This is the front half of a toy robot's right leg, from hip to boot; 300,000 a year. Datum: the hip axis and the joint plane, x outward, z up.

- Hip: a 7.2 mm pivot. The body's slot reaches 5.3 mm forward; in front of it the body's hip housing is round, 14.1 mm in radius, and the thigh must clear it.
- Drive: a rack inboard of the axis, module 1.2 and 20°, lies 5.3 to 11.8 mm forward. Its 8.8 mm travel must swing the leg 70°.
- Two 23 mm wheels on a 2 × 27 mm axle at (7.5, −44); their outer faces are 12.4 mm from the plane, hollowed to 9.9 mm within 9.5 mm of the axle.
- A filler between the wheels has 2.2 mm pins at (11.5, −29.2) and (21, −32).
- The rear half's 2.3 × 8 screws: (15, −12.4) and (−1.8, −20.6), heads seated 2.5 mm behind the plane.
- A separate toe cap covers the axle's end from 14 mm outward.
- A rubber ankle band, 2.6 mm high and 1.4 mm thick, lies round the leg at (7.7, −23.7), its outward side tilted up 17°.

The floor is at z −55.5. With 20 N on the foot the rack pushes with 139 N at mid-foot and 190 N at the toe tip.

Travel and swing fix the pitch radius: 8.8 mm / 1.22 rad = 7.2 mm, or 12 teeth of module 1.2. The swing uses 70 / 30 = 2.3 tooth pitches, so I mould a sector of three teeth onto the hip.

Teeth and shell are one piece of white acetal (POM), which saves a gear and its joint. At their roots the teeth cover the rack's full 6.5 mm, and 0.4 mm fillets widen them there. I estimate 41 MPa at 139 N, and about 56 MPa at the toe-tip load of 190 N. ABS yields at about 45 MPa and would miss that case by 11 MPa; POM yields at about 65 MPa and carries it with 9 MPa to spare. The mould allows for POM's 2% shrinkage, and its white is matched to the ABS shells beside it. The rack is acetal too, so the teeth get a little silicone grease. Module 0.8 would bring about 56 × 1.2 / 0.8 = 84 MPa at the toe tip, too much even for POM. A 25° bevel on the teeth leads the rack in at assembly.

Below, the leg is a 1.5 mm shell. A boss with a 2.2 mm hole carries the axle and reaches into the wheel's hollow. Posts take the two screws, and two bored posts trap the filler's pins.

The model, in build123d:

```python
"""Right leg front, of white acetal (POM). Drawn at its finished size; the mould allows for 2% shrinkage."""

import math
from functools import cache
from build123d import *

FRONT = 1
WALL = 1.5
DRAFT = 1.0
BOSS_DRAFT = 0.8
GAP = 0.15  # round the toe cap's disc and strap
FAR = 45  # beyond every shell, along y
PILOT_D = 1.8
TUBE_D, POST_D = 7.2, 4.6
SPIGOT = 1.0
PIVOT_PLAY = 0.3
DRUM_R = 13
DRUM_HALF_T = 5
HIP_RING_R = 14.1
THIGH = [(-5, -26, 1), (19.3, -18.6, 1), (19.7, -7, 0.8), (-7.2, -14.9, 0.8)], [0.4, 10, 0.4, 9.5]
THIGH_HALF_T, THIGH_SCREWS = 12, [(15, -12.4), (-1.8, -20.6)]
ANKLE_AT = (7.7, -23.7)
ANKLE_ANGLE = 17
ANKLE_HALF_W = 10.3
ANKLE_HALF_T = 9.4
BOOT = [(-3.3, -54.8, 10.8), (30, -54.3, 1), (34.5, -41, 12), (27.3, -28.4, 25), (20.6, -21.3, 1.2), (-3.9, -28.8, 1.5)], [0.6, 1.6, 7, 6.2, 3.4, 1]
BOOT_EDGE = [(12.8, -57.3), (24.5, -39), (38.9, -33)]  # where the toe cap meets it
BOOT_HALF_T = 15.6
BOOT_ARCH, BOOT_ARCH_RISE = [(-1.6, -53.2, 9), (12, -53.2, 1.5), (23.2, -38.6, 1.5), (19.5, -30.2, 7), (7, -30.2, 9), (-1.9, -38, 6)], 0.7  # raised round the toe cap's disc
HEEL_OPENING = [(-8, -60), (20, -60), (22.9, -43.6), (12, -35.8), (-8, -35.8)]
WHEEL_AT = (7.5, -44)
WHEEL_W = 4
WHEEL_Y = 8.4
HEEL_PINS, HEEL_PIN_D, HEEL_WEB = [(11.5, -29.2), (21, -32)], 2.2, 2.4  # the heel between the wheels is a piece of its own, as it would undercut the boot
HUB_AT = (14, -42.8)
HUB_R = 9.8
HUB_FLOOR = 14
STRAP = [(9.3, -54.7, 0.4), (14.3, -54.6, 0.4), (25.3, -39.6, 0.4), (18, -40, 0), (11.8, -51, 0.8)]
AXLE_D = 2
MODULE = 0.5
PRESSURE_ANGLE = 20
BACKLASH = 0.1
RUN = 0.2
HIP_MODULE, HIP_TEETH, HIP_SHIFT, HIP_FLARE = 1.2, 12, 0.3, 0.4
SECTOR_TEETH, SECTOR_RISE, SECTOR_TOP, SECTOR_BEVEL = 3, 12, 11.8, 25  # standing, the lowest tooth points inboard and so many degrees up
HIP_PITCH_R = HIP_MODULE * HIP_TEETH / 2


def slope(degrees):
    return math.tan(math.radians(degrees))


def both(half):
    """A whole outline from its right half."""
    return [*half, *[(-p[0], *p[1:]) for p in reversed(half) if p[0]]]


def rect(x0, x1, z0, z1, radius=0):
    x0, x1 = sorted((x0, x1))
    return [(x0, z0, radius), (x1, z0, radius), (x1, z1, radius), (x0, z1, radius)]


def corners(points, y, inset=0.0, shrink=None):
    """(before, corner, after, turn) at each (x, z, corner radius) of an outline at y; its sides move in by inset (one value, or one a side) and its radii by shrink."""
    count, spots = len(points), [Vector(p[0], y, p[1]) for p in points]
    ways = [(spots[(k + 1) % count] - spots[k]).normalized() for k in range(count)]
    hand = math.copysign(1, sum(a.X * b.Z - a.Z * b.X for a, b in zip(spots, spots[1:] + spots[:1])))
    inward = [Vector(-w.Z, 0, w.X) * hand for w in ways]
    insets = inset if isinstance(inset, list) else [inset] * count
    shrink = inset if shrink is None else shrink
    turns = [math.atan2(ways[k].dot(inward[k - 1]), ways[k].dot(ways[k - 1])) for k in range(count)]
    moved = [spots[k] + inward[k] * insets[k] + ways[k] * ((insets[k - 1] - insets[k] * math.cos(t)) / math.sin(t)) for k, t in enumerate(turns)]
    lengths = [(moved[(k + 1) % count] - moved[k]).dot(ways[k]) for k in range(count)]
    assert min(lengths) > 0, "the inset swallows a side"
    radii = [max(p[2] - math.copysign(1, t) * shrink, 0.3) if len(p) > 2 and p[2] else 0 for p, t in zip(points, turns)]
    reach = [r * math.tan(abs(t) / 2) for r, t in zip(radii, turns)]
    fit = [min(1, 0.94 * lengths[k] / (reach[k] + reach[(k + 1) % count] or 1e-9)) for k in range(count)]
    reach = [r * min(fit[k], fit[k - 1]) for k, r in enumerate(reach)]
    return [(p - ways[k - 1] * reach[k], p, p + ways[k] * reach[k], abs(turns[k])) for k, p in enumerate(moved)]


def outline(points, y, inset=0.0):
    spots, edges = corners(points, y, inset), []
    for (before, corner, after, _), following in zip(spots, spots[1:] + spots[:1]):
        if before != after:
            edges.append(Edge.make_tangent_arc(before, corner - before, after))
        edges.append(Edge.make_line(after, following[0]))
    return Wire(edges)


def sculpted(contours, blend):
    """A smooth solid through control contours, each a list of Bezier sides; blend groups a column of control points into Bezier spans."""
    faces = [Face(Wire([Edge.make_bezier(*side) if len(side) > 2 else Edge.make_line(*side) for side in contour])) for contour in (contours[0], contours[-1])]
    for sides in zip(*contours):
        faces += [Face.make_bezier_surface([list(span) for span in patch]) for patch in zip(*[blend(list(column)) for column in zip(*sides)])]
    return Solid(Shell(faces)).fix()


def slab(points, y0, y1, draft=0.0, grow=0.0):
    """An outline drawn from y0 to y1; it widens on the way by the draft."""
    if not draft:
        return Solid.extrude(Face(outline(points, y0, -grow)), (0, y1 - y0, 0))
    return Solid.make_loft([outline(points, y0, -grow), outline(points, y1, -grow - abs(y1 - y0) * slope(draft))], ruled=True)


def post(at, y0, y1, d, draft=BOSS_DRAFT):
    """A round boss or hole at (x, z): d at y0, widening toward y1 by the draft."""
    base, length = Plane((at[0], y0, at[1]), x_dir=(0.6, 0, 0.8), z_dir=(0, y1 - y0, 0)), abs(y1 - y0)
    return Solid.make_cone(d / 2, d / 2 + length * slope(draft), length, base) if draft else Solid.make_cylinder(d / 2, length, base)


def turned(profile, at=(0, 0)):
    """A profile of (radius, y) revolved about y at (x, z)."""
    section = Face(Wire.make_polygon([(r, y, 0) for r, y in profile]))
    return Pos(at[0], 0, at[1]) * Solid.revolve(section, 360, Axis.Y).rotate(Axis.Y, 37)


def pillow(shape, depth, side, wall=0.0, full=0.85, base=0.0):
    """A rounded body on an outline: each side rolls in by its own inset on the way up to depth. With wall: the room inside."""
    points, insets = shape
    high, contours = depth - wall - base, []
    for roll, rise in ((0, 0), (0, full), (1 - full, 0.98), (1, 1)):
        spots, sides = corners(points, side * (base + rise * high), [wall + e * roll + rise * high * slope(2) for e in insets], wall), []
        for (before, corner, after, turn), following in zip(spots, spots[1:] + spots[:1]):
            pull = 4 / 3 * math.tan(turn / 4) / math.tan(turn / 2)
            sides += [(before, before + (corner - before) * pull, after + (corner - after) * pull, after), (after, following[0])]
        contours.append(sides)
    return sculpted(contours, lambda column: [column])


def half_space(side, start=0.0):
    return slab(rect(-150, 150, -100, 250), side * start, side * 100)


def screw_posts(places):
    return [post(at, -SPIGOT, FAR, POST_D) for at in places]


def pilot(at, y0, y1):
    """The cored hole of a self-tapping screw, with its lead-in at y0."""
    way, r = math.copysign(1, y1 - y0), PILOT_D / 2
    return turned([(0, y0 - way * 0.2), (r + 0.5, y0 - way * 0.2), (r + 0.03, y0 + way * 0.3), (r + 0.03 - abs(y1 - y0) * slope(BOSS_DRAFT), y1), (0, y1)], at)


def upright(points, z0, z1, grow=0.0):
    """A plan of (x, y, corner radius) drawn from z0 to z1."""
    return slab(points, -z0, -z1, grow=grow).rotate(Axis.X, -90)


def involute(angle):
    return math.tan(angle) - angle


def half_tooth(radius, teeth, module, shift):
    """Half the angle that a tooth takes at a radius."""
    alpha, pitch = math.radians(PRESSURE_ANGLE), module * teeth / 2
    thick = module * (math.pi / 2 + 2 * shift * math.tan(alpha) - BACKLASH)
    return thick / (2 * pitch) + involute(alpha) - involute(math.acos(min(1, pitch * math.cos(alpha) / radius)))


def toothed(teeth, y, shift, first, module, count, flare, less=0.0):
    """The outline of involute teeth at y, so much less all round. A fillet widens each root by flare."""
    pitch = module * teeth / 2
    root, tip = pitch + module * (shift - 1.25) - less, pitch + module * (shift + 0.9) - less
    start = max(root, pitch * math.cos(math.radians(PRESSURE_ANGLE)))
    spot = lambda r, a: Vector(r * math.cos(a), y, r * math.sin(a))
    half = lambda r: half_tooth(r, teeth, module, shift) - 1.2 * less / r
    middles = [math.radians(first + 360 * k / teeth) for k in range(count or teeth)]
    edges, foot = [], half(start) + flare / root
    fillet_to = lambda flank, end: Edge.make_tangent_arc(flank, Vector(-flank.X, 0, -flank.Z), end) if flare else Edge.make_line(flank, end)
    for middle, following in zip(middles, [*middles[1:], middles[0] + 2 * math.pi]):
        up, down = ([spot(r, middle + way * half(r)) for r in (start, (start + tip) / 2, tip)] for way in (-1, 1))
        edges += [fillet_to(up[0], spot(root, middle - foot)).reversed()] if start > root else []
        edges += [Edge.make_three_point_arc(*up), Edge.make_line(up[-1], down[-1]), Edge.make_three_point_arc(*down[::-1])]
        edges += [fillet_to(down[0], spot(root, middle + foot))] if start > root else []
        edges.append(Edge.make_three_point_arc(spot(root, middle + foot), spot(root, (middle + following) / 2), spot(root, following - foot)))
    return Wire(edges)


def spur(teeth, y0, y1, shift=0.0, first=90.0, module=MODULE, count=None, draft=0.0, flare=0.0):
    """Involute teeth from y0 to y1, the first at that angle from x; count leaves a sector."""
    base = toothed(teeth, y0, shift, first, module, count, flare)
    if draft:
        return Solid.make_loft([base, toothed(teeth, y1, shift, first, module, count, flare, (y1 - y0) * slope(draft))], ruled=True)
    return Solid.extrude(Face(base), (0, y1 - y0, 0))


def limb_root(radius, half, link, side, wall):
    """The round root of a limb and the web that joins it to the limb."""
    return [post((0, 0), 0, side * (half - wall), 2 * (radius - wall), -DRAFT), slab(link, 0, side * (half - wall), -DRAFT, -wall)]


ANKLE_PLACE = Pos(ANKLE_AT[0], 0, ANKLE_AT[1]) * Rot(0, -ANKLE_ANGLE, 0)
HEEL_Y = WHEEL_Y + WHEEL_W + 0.3


def ankle(grow, z0, z1):
    """The waist under the ankle band, along z."""
    plan = [(ANKLE_HALF_W - 3, -ANKLE_HALF_T, 7), (ANKLE_HALF_W + 0.3, 0, 12), (ANKLE_HALF_W - 3, ANKLE_HALF_T, 7)]
    return upright(both(plan), z0, z1, grow)


@cache
def leg_half(side, wall=0.0):
    with BuildPart() as half:
        add(pillow(THIGH, THIGH_HALF_T, side, wall, 0.6))
        add(post((0, 0), -side, side * FAR, 2 * (HIP_RING_R + 0.4 + wall), DRAFT), mode=Mode.SUBTRACT)  # clears the hip
        for body in limb_root(DRUM_R, DRUM_HALF_T, [(-3, -8), (-3.6, -20.5), (17.6, -14.5), (13.2, -4.5)], side, wall):
            add(body)
        add((ANKLE_PLACE * ankle(-wall, -2.6 - 1.6 * wall, 2.2 + 1.2 * wall)) & half_space(side))
        add(pillow(BOOT, BOOT_HALF_T, side, wall, 0.9).cut(slab([*BOOT_EDGE, (FAR, BOOT_EDGE[0][1])], -side, side * 20, BOSS_DRAFT, wall)))
    return half.part


def hub_cover(y0, y1, grow=0.0):
    """The disc over the axle, and the strap that joins it to the toe cap."""
    return post(HUB_AT, y0, y1, 2 * (HUB_R + grow), 0).fuse(slab(STRAP, y0, y1, grow=grow))


def leg_openings(side):
    """For the wheels, and the notch in the drum."""
    return [slab(HEEL_OPENING, side * HEEL_Y, -side, DRAFT), Rot(0, -30, 0) * slab(rect(DRUM_R - 2.4, DRUM_R + 3, -3, 3), side * 2.2, -side, DRAFT)]


def leg_shell(side, bosses):
    hub = TUBE_D + PIVOT_PLAY
    with BuildPart() as room:
        add(leg_half(side, WALL))
        add([post((0, 0), 0, side * FAR, hub + 2.6), *bosses, *[post(at, side * (HEEL_WEB / 2 + 0.1), side * FAR, POST_D) for at in HEEL_PINS]], mode=Mode.SUBTRACT)
        add(slab(rect(-10, 30, -60, HUB_AT[1] + HUB_R + 1.2), side * HEEL_Y, side * FAR), mode=Mode.SUBTRACT)  # under the toe cap's disc
    with BuildPart() as shell:
        add(leg_half(side))
        add(pillow((BOOT_ARCH, [0.9] * len(BOOT_ARCH)), BOOT_HALF_T + BOOT_ARCH_RISE, side, base=BOOT_HALF_T - 1.3))
        add(room.part, mode=Mode.SUBTRACT)
        add(leg_openings(side), mode=Mode.SUBTRACT)
        add(hub_cover(side * HUB_FLOOR, side * FAR, GAP), mode=Mode.SUBTRACT)
        add(post(WHEEL_AT, side * (HEEL_Y - 2.4), side * (HEEL_Y + 0.5), POST_D + 0.4))  # the axle's bearing
        add(post(WHEEL_AT, 0, side * (HUB_FLOOR + 1), AXLE_D + RUN, 0), mode=Mode.SUBTRACT)
        add([post((0, 0), -side, side * FAR, hub), *[post(at, 0, side * 10, HEEL_PIN_D + 0.2, -BOSS_DRAFT) for at in HEEL_PINS]], mode=Mode.SUBTRACT)
    return shell.part


@cache
def make_right_leg_front():
    first = 180 - SECTOR_RISE - (SECTOR_TEETH - 1) * 360 / HIP_TEETH
    land = HIP_PITCH_R - HIP_MODULE / 2
    bevel = turned([(0, 0), (DRUM_R, 0), (DRUM_R, SECTOR_TOP - (DRUM_R - land) * slope(SECTOR_BEVEL)), (land - 1, SECTOR_TOP + slope(SECTOR_BEVEL)), (0, SECTOR_TOP + 1)])  # leads the rack in
    with BuildPart() as shell:
        add(leg_shell(FRONT, screw_posts(THIGH_SCREWS)))
        add([post(at, -SPIGOT, 0, POST_D) for at in THIGH_SCREWS])
        add([pilot(at, -SPIGOT, 6.2) for at in THIGH_SCREWS], mode=Mode.SUBTRACT)
        add(spur(HIP_TEETH, DRUM_HALF_T - 0.5, SECTOR_TOP, HIP_SHIFT, first, HIP_MODULE, SECTOR_TEETH, 0.6, HIP_FLARE) & bevel)  # meshes with the slide's rack
        add(post((0, 0), -1, FAR, TUBE_D + PIVOT_PLAY), mode=Mode.SUBTRACT)
    return shell.part


result = make_right_leg_front()
```
